A folded clip of 0.6 mm brass sheet holds a sextant's mirror against its bracket. An M2 screw through the clip's back pushes on the bracket and so draws the clip tight. The sheet alone is too thin to hold the thread.

- Datum: the outer face of the clip's back.
- The clip has a 4.6 mm round hole for this piece.
- Inside the clip there is 0.7 mm between sheet and bracket.
- Outside, the screw's head limits the length: the shorter of the two clips' screws is an M2x4, and its head is 2.7 mm from the datum when its tip meets the bracket.
- The screw's thrust pushes this piece outward, away from the bracket. The screw is tightened with a small screwdriver.
- Exposed to salt spray.
- Each instrument has two: 400 a year.

In 0.6 mm of sheet an M2 screw finds one and a half threads. This bush gives it 2.9 mm, or seven.

The thrust is outward, so the bush enters from inside and its flange bears on the sheet; the solder that fixes it does not carry the load alone. The flange is 6 mm in diameter and 0.3 mm thick, which leaves 0.4 mm to the bracket. The body is 4.5 mm in diameter, a solder gap smaller than the hole, and stands 2 mm out of the clip with a chamfered end, which leaves 0.7 mm under the head of the shorter screw.

It is a plain turned piece in free-cutting brass, tapped right through. It is soldered in and painted black, with the thread masked.

The model, in OpenSCAD:

```openscad
// Clip bush. Its flange lies inside the clip and takes the screw's thrust.

$fn = 96;

CLIP_T = 0.6;
BUSH_D = 4.5;

// A turned piece, from the (diameter, z) corners of its half section.
module turned(points) {
    rotate_extrude()
        polygon([for (p = points) [p[0] / 2, p[1]]]);
}

module bush() {
    turned([
        [2, -CLIP_T - 0.3],
        [6, -CLIP_T - 0.3],
        [6, -CLIP_T],
        [BUSH_D, -CLIP_T],
        [BUSH_D, 1.5],
        [BUSH_D - 1, 2],
        [2, 2],
    ]);
}

bush();
```
